Design the handle that carries the ring finger and little finger on a pair of grooming scissors. With the pivot as origin, x running back and z = 0 where the blades meet, it joins a hardened blade 3.2 mm thick along the line from (14.5, 7.5) to (22.2, 0.9). The other blade's heel sweeps below z = 0 out to 20 mm from the pivot. The ring finger sits at (64, 12.6) in a removable rubber insert, whose outer groove is 19.8 mm across at its waist and 5.2 mm high. The little finger rests behind the ring; nothing may pass x = 87. When the scissors shut, a rubber bumper on the other half lands at x = 62.2, y = 0.5. The ring carries 30 N, and the assembler must be able to bend the shank by hand tools to set the blade tips. Hair, oil and disinfectant are constant; 5,000 a year.

The shank has to carry 30 N yet bend when the tips are set, so the handle is 304, which stays soft when the blade is hardened. Ring, shank and curved rest make one free-form piece with walls down to about 1.5 mm, which suits investment casting. It is butt welded to the blade, and the neck blends from the blade's end face into the shank.

Where it is most stressed, near x = 36, the shank is about 3.8 mm high and 3.5 mm wide: 30 × 28 / 5.6 = 150 MPa, against a yield of about 205 MPa. Its underside drops to z = −1.5 only behind the other blade's heel.

The bore is waisted, 19.4 mm at mid height and 20.8 mm at the faces, so it squeezes the insert by 2 % and holds it in both directions. The rest is about 2 mm thick and up to 8.3 mm high, and ends at x = 85.9. The ring's edge is nearly straight where the bumper lands.

The model, in FreeCAD:

```python
"""Finger handle."""

import FreeCAD as App
import Part
from FreeCAD import Vector
from math import cos, radians, sin, sqrt, tan

HALF_WIDTH, BLADE_T = 7.5, 3.2
DRAFT, BLADE_FILLET = 5, 1
RIDE_RELIEF = 0.1  # behind the ride the inner face stands back, so that weld and soft handle never rub
SEAM_START = (14.5, HALF_WIDTH)
FINGER_HEEL = ((15.6, -HALF_WIDTH), (22.2, 0.9))
HANDLE_FILLET, STEP_ANGLE, NECK_SLOPE = 1.4, 25, -0.07
FINGER_RING, FINGER_BORE, FINGER_RING_H, FINGER_INSERT_H = (64, 12.6), 19.4, 5.2, 5.2
FINGER_OUTER = [(25, 7.5), (36, 9.6), (44, 11.4), (49.8, 13.6), (53, 17.4), (56.9, 21.9), (63, 24.1), (69.5, 22.9), (73.6, 20.7), (76.6, 21)]
FINGER_INNER = [(26.3, 3.1), (36, 6), (43, 7.8), (49, 8.8), (52.8, 7.2), (55, 4), (55.7, 2), (57, 0.7), (59.5, 0.5), (62.2, 0.5),
                (67.3, 1.7), (72.2, 4.9), (75.3, 11), (76.4, 15.6), (78.7, 18.6)]
FINGER_ROWS = [(22, -1.5, 2.8), (35, -1.5, 2.3), (54, -FINGER_RING_H / 2, FINGER_RING_H / 2)]
REST = [(79.4, 21.3, 46, 2.4, 5.6), (81.2, 23.3, 52, 2.1, 6.6), (83.2, 26.6, 63, 2, 8.1), (84.4, 30, 74, 2, 8.3),
        (85, 32.4, 80, 1.8, 6.8), (85.2, 33.6, 82, 1.4, 4.4), (85.3, 34.2, 83, 0.6, 1.6)]
BORE_FLARE = 0.7
FAR = 100  # where a trimming sketch ends, clear of the piece


def spline(points, **tangents):
    """An edge interpolated through the points."""
    curve = Part.BSplineCurve()
    curve.interpolate(Points=points, **tangents)
    return curve.toShape()


def loft(sections):
    """A smooth solid through the sections."""
    return Part.makeLoft(sections, True, False, False, 8)


def blade_seam():
    """The end face of the blade, where the neck is welded on: its rim rounded except at the weld."""
    corners = [Vector(x, y, 0) for x, y in [*FINGER_HEEL, SEAM_START, (0, HALF_WIDTH)]]
    outline = Part.makePolygon([*corners, corners[0]])
    inset = Part.Face(outline).makeOffset2D(-BLADE_T * tan(radians(DRAFT))).Wires[0]
    blade_end = Part.makeLoft([outline, inset.translated(Vector(0, 0, BLADE_T))], True, True)

    top = max(blade_end.Faces, key=lambda f: f.CenterOfMass.z)
    rim = sorted(top.Edges, key=lambda e: e.CenterOfMass.y)
    blade_end = blade_end.makeFillet(BLADE_FILLET, [rim[0], rim[-1]])
    blade_end = blade_end.cut(Part.makeBox(FAR, FAR, RIDE_RELIEF, Vector(-FAR / 2, -FAR / 2, 0)))

    middle = Vector(*[(a + b) / 2 for a, b in zip(SEAM_START, FINGER_HEEL[1])], BLADE_T / 2)
    return min(blade_end.Faces, key=lambda f: f.CenterOfMass.distanceToPoint(middle))


def ring_bore(bore, height):
    """The waisted bore of a ring."""
    r, h = bore / 2, height / 2
    rim = r + BORE_FLARE
    waist = Part.Arc(Vector(rim, 0, -h), Vector(r, 0, 0), Vector(rim, 0, h)).toShape()
    rest = Part.makePolygon([
        Vector(rim, 0, h),
        Vector(rim + 1, 0, h + 1),
        Vector(0, 0, h + 1),
        Vector(0, 0, -h - 1),
        Vector(rim + 1, 0, -h - 1),
        Vector(rim, 0, -h),
    ])
    return Part.Face(Part.Wire([waist, rest])).revolve(Vector(0, 0, 0), Vector(0, 0, 1), 360)


def handle(outer, inner, rows):
    """Shank and ring with rounded rims, and the neck that blends them into the blade."""
    under = [Vector(x, -FAR, low) for x, low, high in rows]
    over = [Vector(x, -FAR, high) for x, low, high in rows]
    profile = Part.Wire([
        spline(under, InitialTangent=Vector(1, 0, 0), FinalTangent=Vector(1, 0, 0)),
        Part.makePolygon([under[-1], Vector(FAR, -FAR, under[-1].z), Vector(FAR, -FAR, over[-1].z), over[-1]]),
        spline(over, InitialTangent=Vector(1, 0, NECK_SLOPE), FinalTangent=Vector(1, 0, 0)),
        Part.LineSegment(over[0], under[0]).toShape(),
    ])
    profile = Part.Face(profile).extrude(Vector(0, 2 * FAR, 0))

    outside = [Vector(x, y, -BLADE_T) for x, y in outer]
    inside = [Vector(x, y, -BLADE_T) for x, y in inner]
    outline = Part.Wire([
        spline(inside),
        Part.LineSegment(inside[-1], outside[-1]).toShape(),
        spline(outside),
        Part.LineSegment(outside[0], inside[0]).toShape(),
    ])
    body = Part.Face(outline).extrude(Vector(0, 0, 2 * BLADE_T)).common(profile)

    # the long edges are the rims; those across the shank stay sharp
    body = body.makeFillet(HANDLE_FILLET, [e for e in body.Edges if e.BoundBox.XLength > 5])

    dx, dy = outer[0][0] - inner[0][0], outer[0][1] - inner[0][1]
    angle = radians(STEP_ANGLE)
    normal = Vector(dy, -dx, 0).normalize() * cos(angle) + Vector(0, 0, sin(angle))
    body = body.cut(Part.makeCylinder(FAR / 2, FAR, Vector(*inner[0], RIDE_RELIEF), normal * -1))

    end = min(body.Faces, key=lambda f: f.CenterOfMass.x)
    neck = loft([blade_seam().OuterWire, end.OuterWire])
    return body.fuse(neck)


def rest_section(x, y, heading, thickness, height):
    """An upright rectangle with rounded corners, facing along the heading."""
    across = Vector(-sin(radians(heading)), cos(radians(heading)), 0)
    a, b, r = thickness / 2, height / 2, 0.45 * thickness
    k = r * (1 - sqrt(0.5))

    def at(u, v):
        return Vector(x, y, v) + across * u

    return Part.Wire([edge.toShape() for edge in (
        Part.LineSegment(at(r - a, -b), at(a - r, -b)),
        Part.Arc(at(a - r, -b), at(a - k, k - b), at(a, r - b)),
        Part.LineSegment(at(a, r - b), at(a, b - r)),
        Part.Arc(at(a, b - r), at(a - k, b - k), at(a - r, b)),
        Part.LineSegment(at(a - r, b), at(r - a, b)),
        Part.Arc(at(r - a, b), at(k - a, b - k), at(-a, b - r)),
        Part.LineSegment(at(-a, b - r), at(-a, r - b)),
        Part.Arc(at(-a, r - b), at(k - a, k - b), at(r - a, -b)),
    )])


part = handle(FINGER_OUTER, FINGER_INNER, FINGER_ROWS)

flat_faces = [f for f in part.Faces if isinstance(f.Surface, Part.Plane)]
sections = [max(flat_faces, key=lambda f: f.CenterOfMass.x).OuterWire]
for x, y, heading, thickness, height in REST:
    sections.append(rest_section(x, y, heading, thickness, height))
part = part.fuse(loft(sections))

result = part.cut(ring_bore(FINGER_BORE, FINGER_INSERT_H).translated(Vector(*FINGER_RING, 0)))
Part.show(result)
```
